Eight of these hang the spray tank's seat from the drone's frame, so we need 1,200 a year.

Measure from the underside of the frame, downward. The part starts there and ends on a flange at 249 mm. Frame and flange both have 5.5 mm holes in line, on a 304 mm circle. A screw from above reaches 13 mm past the frame, and one from below 7.5 mm past the flange. The tank well's wall runs alongside, 6 mm from the holes' axis.

Tank, liquid and carrier weigh about 340 N together. In a hard landing each of the eight sees 180 N along its length; a sharp turn adds 20 N sideways at the flange. Rain and pesticide run down it.

The pull is small: 180 N. Sideways load counts for more. Held square at both ends, the rod bends with 20 N × 249 / 2 = 2.5 N m.

I take 10 mm round bar of 6061-T6, turned to 249 mm and anodised. It clears the well's wall by 1 mm. At the threaded ends, its weakest section, 2.5 N m gives 27 MPa.

Each end has an M5 thread with 15 mm of full depth, more than either screw reaches, so no screw bottoms before it clamps. Both ends are alike, and the rod can go in either way up.

The flat end faces bear on frame and flange round the 5.5 mm holes and keep the rod square. A 0.4 mm chamfer takes off the sharp edge. The only size to hold closely is the length, since eight rods share one flange.

The model, in build123d:

```python
"""Tie rod. It stands on the flange at z = 0, and z points up to the frame; DECK and FLANGE_Z count from the frame's mid-height."""

from collections import namedtuple
from build123d import *

PLATE_T, BAY_H = 2, 48
BAY = BAY_H / 2
DECK = BAY + PLATE_T
PILLAR_CHAMFER = 0.4
FLANGE_T = 3
FLANGE_Z = -278
ROD_D = 10
TIE_ROD_L = -DECK - FLANGE_Z - FLANGE_T
Z = Vector(0, 0, 1)
LOW = (Align.CENTER, Align.CENTER, Align.MIN)
PITCH = {3: 0.5, 4: 0.7, 5: 0.8, 6: 1}
Bore = namedtuple("Bore", "at along d depth blind pitch ream", defaults=(False, 0, False))


def tapped(at, along, d, depth, blind=True, pitch=None):
    return Bore(at, along, d, depth, blind, pitch or PITCH[d])


def drill(holes):
    """Cuts the holes into the piece that is being built; a blind thread has three pitches of core hole under it."""
    cutters = []
    for h in holes:
        mouth = Plane(h.at, z_dir=h.along)
        cutters.append(Solid.make_cylinder(h.d / 2, h.depth, mouth))
        if h.blind and h.pitch:
            cutters[-1] += Solid.make_cylinder((h.d - h.pitch) / 2, h.depth + 3 * h.pitch, mouth)
    add(cutters, mode=Mode.SUBTRACT)


def pillar_holes(length, thread):
    return [tapped((0, 0, 0), Z, thread, 3 * thread), tapped((0, 0, length), -Z, thread, 3 * thread)]


d = ROD_D
length = TIE_ROD_L
thread = 5

with BuildPart() as part:
    Cylinder(d / 2, length, align=LOW)
    chamfer(part.edges().filter_by(GeomType.CIRCLE), PILLAR_CHAMFER)
    drill(pillar_holes(length, thread))

result = part.part
```
